We need the piece that ties the two side walls of a crawler's track frame together and holds up the bed its belt slides on. There are two in each track, 48 a year.

Take the axle line as height zero. The walls are 89 mm apart. The inner one is 6 mm thick and the outer one 4 mm, and both have M4 clearance holes at heights +18 and −18. The bed lies against your underside at −37, with two M4 holes 22 mm either side of the middle. Above you, the belt's teeth pass at +44. A gear case stands 5.5 mm from your mid-plane on one side.

The worst load is a landing on one stair nosing: 640 N upward, anywhere along the underside. Expect water and grit. Keep it light, because the robot is over its mass target.

The part has to span 89 mm, take screws on three edges and carry 640 N from below. I mill it from 6061-T6 as a 10 mm plate, 89 × 74 mm. That leaves 0.5 mm to the gear case.

A 60 × 50 mm window with 8 mm corners removes the middle. It sits 2 mm above centre, so the bottom strip is 14 mm high and the top one 10 mm. The bottom strip takes the bed's load. With 640 N at mid-span it sees 640 × 60 / 4 = 9,600 N mm on a section modulus of 327 mm³, or 29 MPa.

The end posts are 14.5 mm wide. They take M4 threads 10 mm deep, whose core holes stop about 2 mm short of the window. The two threads in the underside are 8.5 mm deep. All threads are blind and run straight into the edges, so a simple jig locates them.

The part in CadQuery (millimetres):

```python
"""Cross member."""

import cadquery as cq

THREAD_PITCH = {2: 0.4, 2.5: 0.45, 3: 0.5, 4: 0.7, 5: 0.8, 6: 1}
SPINE_Y = 50
SPINE_T = 6
POD_Y = SPINE_Y + SPINE_T
SIDE_Y = 145
POD_W = SIDE_Y - POD_Y
CROSS_T = 10
CROSS_H = 74
CROSS_SCREW_Z = 18
RAIL_SCREW_Y = 22
CROSS_WINDOW = (0, 2, 60, 50)  # middle, length and height


def drill(d, plane, points, depth):
    return cq.Workplane(plane).pushPoints(points).circle(d / 2).extrude(depth)


def tap(m, plane, points, depth):
    """A blind thread, with its core hole three pitches deeper."""
    thread = drill(m, plane, points, depth)
    core = drill(m - THREAD_PITCH[m], plane, points, depth + 3 * THREAD_PITCH[m])
    return thread.union(core)


def both(size):
    return -size, size


x, y, length, height = CROSS_WINDOW
window = (
    cq.Workplane("XY")
    .box(length, height, CROSS_T)
    .edges("|Z")
    .fillet(8)
    .translate((x, y, 0))
)

member = cq.Workplane("XY").box(POD_W, CROSS_H, CROSS_T).cut(window)

for side in both(1):
    end = cq.Plane(origin=(side * POD_W / 2, 0, 0), xDir=(0, 1, 0), normal=(-side, 0, 0))
    member = member.cut(tap(4, end, [(y, 0) for y in both(CROSS_SCREW_Z)], 10))

bottom = cq.Plane(origin=(0, -CROSS_H / 2, 0), xDir=(1, 0, 0), normal=(0, 1, 0))
member = member.cut(tap(4, bottom, [(x, 0) for x in both(RAIL_SCREW_Y)], 8.5))

result = member
```
